- Carries the left end of the bar by which a stopped 217 kg robot is pushed and steered by hand.
- Datum: x out from the robot's middle, y rearward, z above the floor.
- Bar: 25 mm tube across the robot, axis at y 420, z 922. Its end is at x 271.
- Rear wall of the robot: 3 mm ABS, at y 371 at z 913, leaning 2° outward toward the bottom. Above z 913 it slopes forward, to y 306 at z 994. The edge between the two has a 6 mm outside radius.
- Behind the wall at x 275, z 900 is a 6 mm steel plate with an M6 thread.
- Load: 150 N at the bar in any direction, half of a firm push. Along the bar, outward, the whole 300 N.
- Hands touch it all over. 300 a year.

Half of a 300 N push arrives 49 mm behind the wall. Pulled up, the ear pivots on the upper end of its bearing face, about 11 mm above the screw, which then takes 150 × 49/11 = 670 N. A push along the bar isn't halved, as the bar is loose in its seats and presses on one ear only. That ear pivots on its outer side edge, 10 mm from the screw, which takes 300 × 49/10 = 1470 N. One M6 in steel is ample.

The screw's head sits in a 13 mm counterbore, about 27 mm from the wall, so an M6 × 40 reaches through the steel plate. The ear bears on the upright wall only and clears the slope above by a little, so that scatter in the wall can't make it rock.

The bar's end sits in a blind 25.2 mm seat, 6.5 mm deep. Two ears trap the bar between them, without screws of its own.

The outline is flat, so the ear is routed from 20 mm ABS plate and drilled; 300 a year don't justify a mould. The outer corners have 8 mm radii for the hand. These alone would leave the long edges round both faces square, where hands touch them too, so those have a 2 mm radius, cut with a rounding cutter from either face. It leaves 1.5 mm of flat on each side of the counterbore. Along the wall the edges stay square, as the ear pivots there: rounded, they would bring the pivot to 8 mm from the screw, and its load to 300 × 49/8 = 1840 N.

The model, in FreeCAD:

```python
"""Left handle ear."""

import math
import FreeCAD as App
import Part
from FreeCAD import Vector


def tan(degrees):
    return math.tan(math.radians(degrees))


CLEAR = {3: 3.4, 4: 4.5, 5: 5.5, 6: 6.6, 8: 9}  # clearance holes
REAR_Y = 371
CONSOLE_TOP = 1078
CONSOLE_BACK = ((237, CONSOLE_TOP), (306, 994), (REAR_Y, 913))
FORM_PLAY = 0.2  # what stands on the free side of a formed sheet leaves it this room


def rounded(points, radii):
    """A polygon with one radius for each corner."""
    corners = []
    for i, (point, r) in enumerate(zip(points, radii)):
        if not r:
            corners.append((point, None, point))
            continue
        a = (points[i - 1] - point).normalize()
        b = (points[(i + 1) % len(points)] - point).normalize()
        half = a.getAngle(b) / 2
        reach = r / math.tan(half)
        middle = point + (a + b).normalize() * (r / math.sin(half) - r)
        corners.append((point + a * reach, middle, point + b * reach))
    edges = []
    for i, (start, middle, end) in enumerate(corners):
        if middle is not None:
            edges.append(Part.Arc(start, middle, end).toShape())
        edges.append(Part.LineSegment(end, corners[(i + 1) % len(corners)][0]).toShape())
    return Part.Face(Part.Wire(edges))


LEFT = Vector(1, 0, 0)
BACK = Vector(0, 1, 0)
EAR_X, EAR_T, EAR_SCREW_Z, EAR_SEAT_D, BAR_AT, BAR_D, BAR_SEAT = 275, 20, 900, 13, (420, 922), 25, 6
BAND_EDGE_R = 6
EAR_SCREW = Vector(EAR_X, REAR_Y + 28, EAR_SCREW_Z)


def rear_y(z):
    return REAR_Y + (CONSOLE_BACK[2][1] - z) * tan(2)


(y1, z1), (y2, z2), high, low = *CONSOLE_BACK[1:], 946, 874
outline = [(y1 + (y2 - y1) * (z1 - high) / (z1 - z2), high), (y2, z2), (rear_y(low), low), (452, 888), (436, high)]
# it bears on the upright face, and clears the slope
points = [Vector(EAR_X - EAR_T / 2, y + FORM_PLAY, z + 4 * FORM_PLAY) for y, z in outline]
ear = rounded(points, [0, BAND_EDGE_R - 2, 0, 8, 8]).extrude(LEFT * EAR_T)

# inner and outer: their edges are rounded for the hand, but for the first three, which lie along the wall
wall_y = rear_y(low) + FORM_PLAY
ear = ear.makeFillet(2, [e for e in ear.Edges if e.BoundBox.XLength < 0.01 and e.CenterOfMass.y > wall_y])

# seat of the bar
ear = ear.cut(Part.makeCylinder(BAR_D / 2 + 0.1, BAR_SEAT + 0.5, Vector(EAR_X - EAR_T / 2, *BAR_AT), LEFT))
ear = ear.cut(Part.makeCylinder(CLEAR[6] / 2, 100, EAR_SCREW - BACK * 50, BACK))
ear = ear.cut(Part.makeCylinder(EAR_SEAT_D / 2, 70, EAR_SCREW, BACK))

result = ear
Part.show(result)
```
